This plate takes the knocks at each end of a sewer crawler's drive modules. Four per crawler, 20 a year.

Take the datum on the module's centreline, at the height of the driver box's underside, 152 mm above the floor. Two upright cheeks, 4 mm thick with inner faces 48 mm either side of centre, are welded to the plate's back; they meet it from 60 mm below the datum to 28 mm above. Behind it, 33 mm away, is the end of an aluminium axle housing, 160 mm wide and reaching 94 mm below the datum, which the plate should shield. An M6 eye bolt screws in on the centreline, 20 mm above the datum.

Allow 1,400 N for running into a wall at full speed. The plate lives in grit and sewage and must not hang lower than the housing.

The plate has to weld to its cheeks and survive sewage unpainted, so it is 304, laser-cut, with the eye bolt's hole drilled in a jig and tapped M6.

It is 144 mm wide and runs from 85 mm below the datum to 30 above. That covers most of the housing's end yet stays 9 mm higher than its underside. The lower corners are rounded at 12 mm, and the upper ones are cut off at a slant.

Thickness follows from the span between cheeks. With 1,400 N in the middle of 96 mm the moment is 33.6 N m. If only a 50 mm strip of 6 mm plate carries it, the stress is 112 MPa, against a yield of 205.

The model, in OpenSCAD:

```openscad
// Bumper plate, drawn lying flat: x runs across from the centreline, y up from the datum, z outward from the back that the cheeks are welded to.

$fn = 96;

BLOCK_H = 28;
BUMPER_T = 6;
BUMPER_X = 72;
BUMPER_DROP = 85;
BUMPER_EYE_Z = 20;
BUMPER_EYE_D = 6;
BOTTOM_R = 12;
TOP_R = 8;
eps = 0.01;

// The top corners are cut at 45 degrees, with both ends of the cut rounded.
module outline() {
    setback = TOP_R * tan(22.5);
    hull()
        for (side = [-1, 1]) {
            translate([side * (BUMPER_X - BOTTOM_R), -BUMPER_DROP + BOTTOM_R])
                circle(r = BOTTOM_R);
            translate([side * (BUMPER_X - TOP_R), BLOCK_H - 14 - setback])
                circle(r = TOP_R);
            translate([side * (BUMPER_X - 16 - setback), BLOCK_H + 2 - TOP_R])
                circle(r = TOP_R);
        }
}

difference() {
    linear_extrude(height = BUMPER_T)
        outline();
    translate([0, BUMPER_EYE_Z, -eps])
        cylinder(d = BUMPER_EYE_D, h = BUMPER_T + 2 * eps);
}
```
